We need a pillar that keeps a drone's deck at its height midway along the fuselage, where no arm post stands. The floor plate is 3 mm thick and the deck 2.3 mm, and the gap between them is 130 mm. Each plate has one M4 clearance hole on the pillar's axis, and M4 × 10 screws come in from outside.

Allow for one rotor's full thrust, 150 N, along the axis, in push or pull, with vibration. Screw heads and a motor driver stand nearby, so stay within 10 mm of the axis. It is sheltered inside. Each drone takes four, so 400 a year.

A round pillar with a thread in each end is enough, and it can go in either way up. It is 6061-T6 bar, 7.94 mm (5/16 inch) in diameter, used as bought: the lathe only faces it to 130 mm and taps it.

The thread sets the diameter, not the load. Round an M4 thread this bar leaves a wall of 2 mm. The section there is about 37 mm², so 150 N gives 4 MPa. As a pinned column it would buckle only near 7.9 kN.

The M4 threads are 10 mm deep. The screws reach 7 mm in through the floor and 7.7 mm through the deck, so they never bottom.

CAD program (build123d, mm):

```python
"""Frame standoff."""

from build123d import *

PITCH = {3: 0.5, 4: 0.7, 5: 0.8, 6: 1.0}
POST_H = 130
STANDOFF_D, STANDOFF_TAP = 7.938, 10
UP = (Align.CENTER, Align.CENTER, Align.MIN)
Z = Vector(0, 0, 1)


def facing(point, way, x_dir=None):
    return Plane(point, x_dir=x_dir, z_dir=way).location


def boss(points, way, d, length, mode=Mode.ADD):
    with Locations(*[facing(p, way) for p in points]):
        Cylinder(d / 2, length, align=UP, mode=mode)


def drill(points, way, d, depth):
    boss(points, way, d, depth, Mode.SUBTRACT)


def tap(points, way, m, depth):
    """Blind tapped holes: the thread, and the core drilled three pitches deeper."""
    drill(points, way, m, depth)
    drill(points, way, m - PITCH[m], depth + 3 * PITCH[m])


length = POST_H

with BuildPart() as post:
    Cylinder(STANDOFF_D / 2, length, align=UP)
    tap([(0, 0, 0)], Z, 4, STANDOFF_TAP)
    tap([(0, 0, length)], -Z, 4, STANDOFF_TAP)

result = post.part
```
